A servo motor stands above a ball screw and drives it through a coupling. Two equal uprights, one on each side, carry the motor's plate. Design the upright.

- Lower plate: 19 mm thick. Upper plate: 14 mm thick, 136 mm square. The gap between them is 122 mm. The upper one is centred on the screw, and the lower one covers at least the same square.
- Between the uprights, on the same axis, stand a bearing housing of 100 mm diameter and a coupling of 55 mm. The coupling's clamp screws must be reachable from the side.
- Motor torque: 13.8 N m at peak. Motor mass: 7.5 kg, moved up and down.
- Motor and screw must stay in line, also after the stool has been taken apart.
- Both plates can be drilled for screws and pins.
- 60 uprights a year.

Loads are small: 13.8 N m shared at 60 mm from the axis is about 115 N on each upright. Alignment and access shape the part.

I saw it from bright S235 flat, 16 x 80 mm. Placed flush with the upper plate's edge, its inner face is 52 mm from the axis and clears the bearing housing by 2 mm. At 80 mm wide, the pair leaves the front and rear open for a key to the coupling.

The ends of a pair are ground together to 122 mm. Equal height keeps the motor's plate parallel to the one below.

Each end has two M6 threads 15 mm deep, 64 mm apart, and one 6 mm dowel hole 18 mm off the middle. The 16 mm thickness leaves 5 mm of steel beside them. One dowel in each upright gives each plate two, which restores its position.

CAD program (CadQuery, mm):

```python
"""Stool wall."""

import cadquery as cq

UP = (0, 0, 1)
DOWN = (0, 0, -1)

PITCH = {3: 0.5, 4: 0.7, 5: 0.8, 6: 1, 8: 1.25, 10: 1.5, 12: 1.75, 16: 2, 24: 3}
LEAD_IN = 0.5
REAM_STOCK = 0.15
STOOL_WALL_T = 16
STOOL_WALL_W = 80
STOOL_H = 122
STOOL_BOLTS = [-32, 32]
STOOL_DOWEL = 18


def tapped(body, plane, size, at, depth):
    """Cuts blind tapped holes, each with its deeper pilot hole."""
    pitch = PITCH[size]
    for diameter, deep in ((size - pitch, depth + 3 * pitch), (size, depth)):
        body = body.copyWorkplane(cq.Workplane(plane)).pushPoints(at).hole(diameter, deep)
    return body


def reamed(diameter, at, depth):
    """The blind reamed hole below a point, as a solid to cut away."""
    radius = diameter / 2
    drilled = radius - REAM_STOCK
    return (
        cq.Workplane("YZ", origin=at)
        .polyline([
            (0, 0),
            (radius + LEAD_IN, 0),
            (radius, -LEAD_IN),
            (radius, -depth),
            (drilled, -depth),
            (0, -depth - 0.6 * drilled),  # the drill's point
        ])
        .close()
        .revolve(360, (0, 0), (0, 1))
    )


foot = cq.Plane(origin=(0, 0, 0), xDir=(-1, 0, 0), normal=DOWN)
top = cq.Plane(origin=(0, 0, STOOL_H), xDir=(1, 0, 0), normal=UP)
bolts = [(0, y) for y in STOOL_BOLTS]

wall = cq.Workplane("XY").box(STOOL_WALL_T, STOOL_WALL_W, STOOL_H, centered=(True, True, False))
wall = tapped(wall, foot, 6, bolts, 15)
wall = tapped(wall, top, 6, bolts, 15)

top_dowel = reamed(6, (0, STOOL_DOWEL, STOOL_H), 10)
foot_dowel = top_dowel.mirror("XY", (0, 0, STOOL_H / 2))
wall = wall.cut(top_dowel).cut(foot_dowel)

result = wall
```
